This piece closes the gap between a sweeping robot's equipment deck and its plastic nose shell against brush dust; 200 are needed a year. Measured from the centre line and back from the shell's inner front face, the shell is 301 mm to each side at its rear edge, 151 back, with 125 mm corners, and the deck starts 19 back, is 286 to each side, and has notches at 0 (24 wide, to 33 back) and 82 right (28 wide, to 67 back). The deck's tabs, 26 wide, carry the shell's screws: at ±125 they reach forward to 2 back, and at 133 back they reach out to 299 on each side. An 18 mm sensor with a 24 mm nut, its axis 4 mm below the deck's top, lies at 82 right, to 47 back; leads of 3 to 4.5 mm rise at ±146, 30 left and 17 right (all 13 back), ±266 (87 back), 0 (27 back) and 82 right (58 back), and 7.6 mm screw heads sit at ±125 (9 back) and ±292 (133 back).

So many leads cross this gap that a stiff closing plate would need a grommet for each. I die-cut one horseshoe of 6 mm foam and bond it to the deck. Its outer edge is 2 mm larger than the shell's inside, so it stays pressed against a formed wall that varies.

At the front it laps the deck by 12 mm, enough for the adhesive. Around the two notches it reaches 6 mm past their edges, so they are covered as well. The sensor's body is 16 mm wide where it meets the foam's underside, so it gets a 16 mm slot, with a wider pocket at the front for the nut.

Leads pass through close holes of 4 and 4.5 mm and two short slots. Each is slit to an edge with a knife, so a lead goes in sideways with its plug on. Holes of 9 mm clear the screw heads, which then bear on the deck and not on foam.

CAD program (CadQuery, mm):

```python
"""Nose seal. x to the robot's left, y to the rear from its drive axle: the shell's inner front face lies at y = -403. z = 0 is the deck's top."""

from math import cos, radians, sin, tan
import cadquery as cq

SIDES = (1, -1)
WALL = 3
DRAFT = 1.5
HALF = 304
NOSE = -406
NOSE_R = 128
NOSE_SEAM = -252
BAR_SCREWS = 60
SONAR_X = -82
SONAR_D = 18
GRILLE_Y = -316
PLATE = 4
FRAME_X = 240
DECK_NOSE = -384
DECK_R = 108
SEAL_LAP = 12
SEAL_PRESS = 2
BLOCK = (24, 18, 14)
NOSE_BLOCK_X = 125
NOSE_BLOCK_Y = -270
FOAM = 6
SONAR_L = 50
DECK_NOTCHES = [(SONAR_X, 28, -336), (0, 24, -370)]  # for sonar and docking camera: x, width, end
SPEAKER_LEAD = (266, GRILLE_Y, 4)
BAR_LEADS, LAMP_LEAD, NOSE_LEAD_Y = (BAR_SCREWS / 2, -17), 146, -390  # down behind the nose: x, x, y
OUTER_X = FRAME_X + PLATE


def rounded(width, length, radius, at=(0, 0)):
    return cq.Workplane("XY").pushPoints([at]).rect(width, length).extrude(FOAM).edges("|Z").fillet(radius)


def both_sides(half):
    return [*half, *((-x, y) for x, y in half[::-1])]


def discs(points, diameter):
    """Round pins that cut the holes."""
    return cq.Workplane("XY").pushPoints(points).circle(diameter / 2).extrude(FOAM)


def nose_plan(inset):
    half = lambda y: HALF - inset + (y - NOSE_SEAM) * tan(radians(DRAFT))
    front = NOSE + inset
    return (
        cq.Workplane("XY")
        .polyline(both_sides([(half(front), front), (half(NOSE_SEAM), NOSE_SEAM)]))
        .close()
        .extrude(FOAM)
        .edges("|Z")
        .edges("<Y")
        .fillet(NOSE_R - inset)
    )


REACH = WALL + BLOCK[1] / 2
NOSE_BLOCKS = [(s * NOSE_BLOCK_X, NOSE + REACH) for s in SIDES]
NOSE_BLOCKS += [
    (
        s * (HALF - WALL + (NOSE_BLOCK_Y - NOSE_SEAM) * tan(radians(DRAFT)) - BLOCK[1] / 2 * cos(radians(DRAFT))),
        NOSE_BLOCK_Y + BLOCK[1] / 2 * sin(radians(DRAFT)),
    )
    for s in SIDES
]

SENSOR_L = 20

inner = NOSE_SEAM - DECK_NOSE - SEAL_LAP
opening = rounded(2 * OUTER_X, 2 * inner, DECK_R - SEAL_LAP - 40, (0, NOSE_SEAM))
for x, width, y in DECK_NOTCHES:
    opening = opening.cut(rounded(width + 2 * FOAM, 2 * (y + FOAM - DECK_NOSE), 8, (x, DECK_NOSE)))

slots = (
    cq.Workplane("XY")
    .pushPoints([(0, NOSE + SENSOR_L + 10), (SONAR_X, NOSE + SONAR_L + 11)])
    .slot2D(6, 3.5, 90)
    .extrude(FOAM)
)

foam = (
    nose_plan(WALL - SEAL_PRESS)
    .cut(opening)
    .cut(rounded(SONAR_D - SEAL_PRESS, 2 * SONAR_L, 2, (SONAR_X, NOSE)))
    .cut(rounded(SONAR_D + 8, 2 * (WALL + 4), 2, (SONAR_X, NOSE)))  # the sonar's nut
    .cut(discs(NOSE_BLOCKS, 9))
    .cut(discs([(s * x, y) for s in SIDES for x, y in (SPEAKER_LEAD[:2], (LAMP_LEAD, NOSE_LEAD_Y))], SPEAKER_LEAD[2]))
    .cut(discs([(x, NOSE_LEAD_Y) for x in BAR_LEADS], 4.5))
    .cut(slots)
)

result = foam
```
